- Lets hot cooling air out through the side of a furnace, and guides the sliding sleeve of its cover.
- Datum: the furnace's vertical axis; distances are radial.
- Brickwork from 410 to 525 mm, up to 650 °C on its inner face, with an opening 116 mm wide and 128 high.
- Steel shell with its outside at 700, bored 108.2 mm, which holds the pipe.
- The cover closes against the pipe's outer end at 732.
- The cover's sleeve is 102 mm outside and 280 long, slides 200 mm, and grows by 1 mm in diameter when hot.
- A threaded boss of 16 mm diameter, for the pin that holds the sleeve captive, is welded into the underside at 716.
- Flow: 500 m³/h of air.
- Needed: 30 a year.

The inner end lies in the brickwork close to 650 °C, where mild steel would scale. Stainless 304 tube, sawn to length, is enough for hot air.

Shell and sleeve leave little choice in diameter. The outside is 108 mm, to enter the 108.2 mm hole. The wall is 2 mm, which leaves a bore of 104. When the hot sleeve has grown to 103 and is drawn into the cool mouth, 1 mm of play remains.

The pipe runs from 420 to 732 mm, so it is 312 long. It stops 10 mm short of the bricks' hot face, and stands 32 mm out of the shell.

One 16 mm hole is drilled through the lower wall, 16 mm from the outer end, for the pin's boss. There it lies outside the shell, where the pin can be reached.

The part in FreeCAD (millimetres):

```python
"""Vent pipe. Its inner end, 420 from the furnace's axis, lies on z = 0; z points outward and y up."""

import FreeCAD as App
import Part
from FreeCAD import Vector

AIR_D = 108
AIR_PIPE_R = 420
VENT_END_R = 732
VENT_BORE = 104
VENT_PIN_BACK = 16
VENT_BOSS_D = 16

length = VENT_END_R - AIR_PIPE_R
pipe = Part.makeCylinder(AIR_D / 2, length)
bore = Part.makeCylinder(VENT_BORE / 2, length)
peg = Part.makeCylinder(
    VENT_BOSS_D / 2, AIR_D, Vector(0, 0, length - VENT_PIN_BACK), Vector(0, -1, 0)
)

result = pipe.cut(bore).cut(peg)
Part.show(result)
```
